Background: each wheel of a small indoor robot sits on the shaft of its gearmotor, which hangs under a flat deck. This part joins motor to deck.

Datum: the gearbox's face on the shaft's axis; forward is toward the wheel.
- Gearbox: 25 mm across, two M3 threads 5 mm deep, level with the shaft and 17 mm apart; centring boss 7 mm across and 2.5 mm long
- Deck underside: 22 mm above the axis, with 3.4 mm holes 9 and 21 mm behind the face, 18 mm to each side
- The turning hub starts 3.5 mm in front of the face out to 5 mm radius, and 4.4 mm in front from there out to 14 mm radius
- Floor: 30 mm below the axis
- Load: 27 N upward at the wheel, 27.3 mm forward; motor torque up to 0.6 N m
- 30 a year

Two flat faces at right angles call for a bent angle. I cut it from 2 mm 5052 aluminium, which takes a 2 mm inside bend, so thirty a year need no tool of their own.

The hub limits the web. With 2 mm of sheet and a low 1.65 mm screw head, the motor's screws end 3.65 mm in front of the gearbox, 0.75 mm short of the hub's flange.

The wheel's 27 N bends the angle by about 700 N mm. A width of 46 mm gives 30.7 mm³ at the bend, so 23 MPa, and leaves 5 mm from each deck screw to the edge. The flange runs 26 mm back, past the second pair of screws.

A 7.25 mm hole centres the gearbox's boss, and two 3.4 mm holes take its screws. The web ends 12 mm below the axis, 18 mm above the floor, with 8 mm corners.

The model, in FreeCAD:

```python
"""Motor bracket. The web carries the gearbox, the flange lies under the deck.

0 is the gearbox's face on the shaft's axis; +z points forward, to the wheel, and +y up.
"""

import math

import FreeCAD as App
import Part
from FreeCAD import Vector

SIDES = (-1, 1)
M3_CLEAR = 3.4
LOWER_Z = 52
WHEEL_R = 30
BOSS_D = 7
FACE_PITCH = 17
BRACKET_T, BRACKET_BEND, BRACKET_W, BRACKET_L, BRACKET_DROP = 2, 2, 46, 26, 12
BRACKET_RISE = LOWER_Z - WHEEL_R
BRACKET_CORNERS = (3, 8)  # flange, web
BRACKET_PILOT = BOSS_D + 0.25
BRACKET_BOLTS = [(s * 18, z) for z in (-9, -21) for s in SIDES]


def bent_angle(width, drop, length, corners, bolts):
    """A web across z, and a flange with bolt holes that lies against the deck's underside. corners: flange, web."""
    inside = BRACKET_RISE - BRACKET_T
    x = -width / 2
    bend_y, bend_z = inside - BRACKET_BEND, -BRACKET_BEND  # the bend's axis
    inner = BRACKET_BEND * math.sqrt(0.5)
    outer = (BRACKET_BEND + BRACKET_T) * math.sqrt(0.5)

    a = Vector(x, -drop, 0)
    b = Vector(x, bend_y, 0)
    c = Vector(x, inside, bend_z)
    d = Vector(x, inside, -length)
    e = Vector(x, BRACKET_RISE, -length)
    f = Vector(x, BRACKET_RISE, bend_z)
    g = Vector(x, bend_y, BRACKET_T)
    h = Vector(x, -drop, BRACKET_T)
    section = Part.Wire([
        Part.LineSegment(a, b).toShape(),
        Part.Arc(b, Vector(x, bend_y + inner, bend_z + inner), c).toShape(),
        Part.LineSegment(c, d).toShape(),
        Part.LineSegment(d, e).toShape(),
        Part.LineSegment(e, f).toShape(),
        Part.Arc(f, Vector(x, bend_y + outer, bend_z + outer), g).toShape(),
        Part.LineSegment(g, h).toShape(),
        Part.LineSegment(h, a).toShape(),
    ])
    angle = Part.Face(section).extrude(Vector(width, 0, 0))

    def at_side(edge):
        return abs(abs(edge.CenterOfMass.x) - width / 2) < 1e-4

    angle = angle.makeFillet(corners[0], [e for e in angle.Edges if at_side(e) and abs(e.CenterOfMass.z + length) < 1e-4])
    angle = angle.makeFillet(corners[1], [e for e in angle.Edges if at_side(e) and abs(e.CenterOfMass.y + drop) < 1e-4])
    holes = [
        Part.makeCylinder(M3_CLEAR / 2, BRACKET_T + 2, Vector(x, inside - 1, z), Vector(0, 1, 0))
        for x, z in bolts
    ]
    return angle.cut(holes)


BRACKET_ANGLE = (BRACKET_W, BRACKET_DROP, BRACKET_L, BRACKET_CORNERS, BRACKET_BOLTS)


def gearbox_holes():
    holes = [Part.makeCylinder(BRACKET_PILOT / 2, BRACKET_T + 2, Vector(0, 0, -1))]
    for s in SIDES:
        holes.append(Part.makeCylinder(M3_CLEAR / 2, BRACKET_T + 2, Vector(s * FACE_PITCH / 2, 0, -1)))
    return holes


bracket = bent_angle(*BRACKET_ANGLE).cut(gearbox_holes())

result = bracket
Part.show(result)
```
